A pair of these upright plates holds a small camera in a drone's nose, one on each side. The pilot tilts it by hand between level and 30 degrees up, and it must then stay put.

The plates stand between a 4 mm floor and a 2.5 mm roof, which posts keep 25.0 mm apart. Floor and roof have matching slots, 10.1 mm long fore and aft and 2.1 mm wide. Take the slots' centre and the floor's upper face as datum. The roof is screwed on last and is the only thing that can hold the plates down.

The camera weighs 7 g. Its case is 19 mm high and reaches 4 mm ahead of its pivot and 6 mm behind, with 2 mm corner radii; the lens, 14 mm across with a 0.6 mm chamfer round its front rim, reaches 15 mm ahead. Each side has an M2 thread at the pivot, at mid-height, and another 5.5 mm below. Yearly need: 2,000.

Everything the camera needs fits in a flat outline, so each plate is routed from 2 mm phenolic laminate, and the two are identical.

A 10 mm tab at top and bottom enters the slots. The shoulders between them are 25.1 mm apart, 0.1 mm more than the posts, so the roof clamps the plate when it is screwed down. Small round reliefs beside the tabs let the shoulders seat.

The pivot hole, 2.2 mm, is 11.3 mm up and 1.5 mm behind the slots' centre. At full tilt the camera's rear lower corner comes within about 0.8 mm of the floor, and the lens's upper rim within about 0.4 mm of the roof, so the pivot can't go much lower or higher.

The lower screw runs in an arc slot of 5.5 mm radius and 30 degrees. Its ends are the stops, and tightening both screws locks the tilt by friction. The foot is 36 mm long for a steady stand, and a window behind the camera saves weight.

CAD program (FreeCAD, mm):

```python
"""Camera plate. Lies flat: x is the drone's y, which runs aft and has the slots' centre at -154.5, and y the height above the floor."""

import math

import FreeCAD as App
import Part
from FreeCAD import Vector

M2_CLEAR = 2.2
BODY_T = 4
INSIDE_H = 25
TOP_T = 2.5
CAMERA_Y, CAMERA_UP, CAMERA_TILT = -153, 11.3, 30
LOCK_R = 5.5
CHEEK_T = 2
TAB_Y = -154.5
TAB_L = 10
TAB_RELIEF = 1.1
CHEEK_NIP = 0.1  # the shoulders are this much further apart than the posts are high, so that the roof clamps them
CHEEK_H = INSIDE_H + CHEEK_NIP
CHEEK_CORNERS = [(-166, 0, 0), (-130, 0, 0), (-136, 12.5, 12), (-132, CHEEK_H, 0), (-164, CHEEK_H, 0), (-162, 12.5, 20)]  # y, height, radius
CHEEK_WINDOW = [(-147, 6, 1.5), (-138, 6, 1.5), (-141, 12.5, 3), (-139, 19, 1.5), (-147, 19, 1.5)]


def rounded(corners):
    """A face through corners (x, y, radius)."""
    points = [Vector(x, y, 0) for x, y, _ in corners]
    bends = []  # start, middle and end of each corner
    for i, (x, y, radius) in enumerate(corners):
        p = points[i]
        back = (points[i - 1] - p).normalize()
        ahead = (points(i + 1) if callable(points) else points[(i + 1) % len(points)]) - p
        ahead.normalize()
        half = back.getAngle(ahead) / 2
        inward = (back + ahead).normalize()
        setback = radius / math.tan(half)
        bends.append((p + back * setback, p + inward * (radius / math.sin(half) - radius), p + ahead * setback))
    edges = []
    for i, (start, middle, end) in enumerate(bends):
        if corners[i][2]:
            edges.append(Part.Arc(start, middle, end).toShape())
        edges.append(Part.LineSegment(end, bends[(i + 1) % len(bends)][0]).toShape())
    return Part.Face(Part.Wire(edges))


def polar(centre, radius, angle):
    """The point at a radius and an angle in degrees around centre."""
    a = math.radians(angle)
    return centre + Vector(radius * math.cos(a), radius * math.sin(a), 0)


def arc_slot(centre, radius, start, end, width):
    """A face along an arc, with round ends."""
    r = width / 2
    outer, inner = radius + r, radius - r
    first, last = polar(centre, radius, start), polar(centre, radius, end)
    return Part.Face(Part.Wire([
        Part.Arc(polar(centre, outer, start), polar(centre, outer, (start + end) / 2), polar(centre, outer, end)).toShape(),
        Part.Arc(polar(centre, outer, end), polar(last, r, end + 90), polar(centre, inner, end)).toShape(),
        Part.Arc(polar(centre, inner, end), polar(centre, inner, (start + end) / 2), polar(centre, inner, start)).toShape(),
        Part.Arc(polar(centre, inner, start), polar(first, r, start - 90), polar(centre, outer, start)).toShape(),
    ]))


up = Vector(0, 0, CHEEK_T)
outline, window = rounded(CHEEK_CORNERS), rounded(CHEEK_WINDOW)
camera = Vector(CAMERA_Y, CAMERA_UP, 0)

reliefs = [
    Part.makeCylinder(TAB_RELIEF, CHEEK_T, Vector(TAB_Y + side * (TAB_L / 2 + TAB_RELIEF), y, 0))
    for side in (-1, 1)
    for y in (0, CHEEK_H)
]  # lets the shoulders seat
plate = outline.extrude(up).cut(reliefs)

# the tabs stand on the shoulders, through the floor and the roof
tab_h = BODY_T + INSIDE_H + TOP_T
tab_low = CHEEK_H / 2 + (TOP_T - BODY_T) / 2 - tab_h / 2
tab_high = tab_low + tab_h
floor_tab = Part.makeBox(TAB_L, -tab_low, CHEEK_T, Vector(TAB_Y - TAB_L / 2, tab_low, 0))
roof_tab = Part.makeBox(TAB_L, tab_high - CHEEK_H, CHEEK_T, Vector(TAB_Y - TAB_L / 2, CHEEK_H, 0))
plate = plate.multiFuse([floor_tab, roof_tab]).removeSplitter()

plate = plate.cut([
    window.extrude(up),
    Part.makeCylinder(M2_CLEAR / 2, CHEEK_T, camera),
    arc_slot(camera, LOCK_R, 270 - CAMERA_TILT, 270, M2_CLEAR).extrude(up),
])

result = plate
Part.show(result)
```
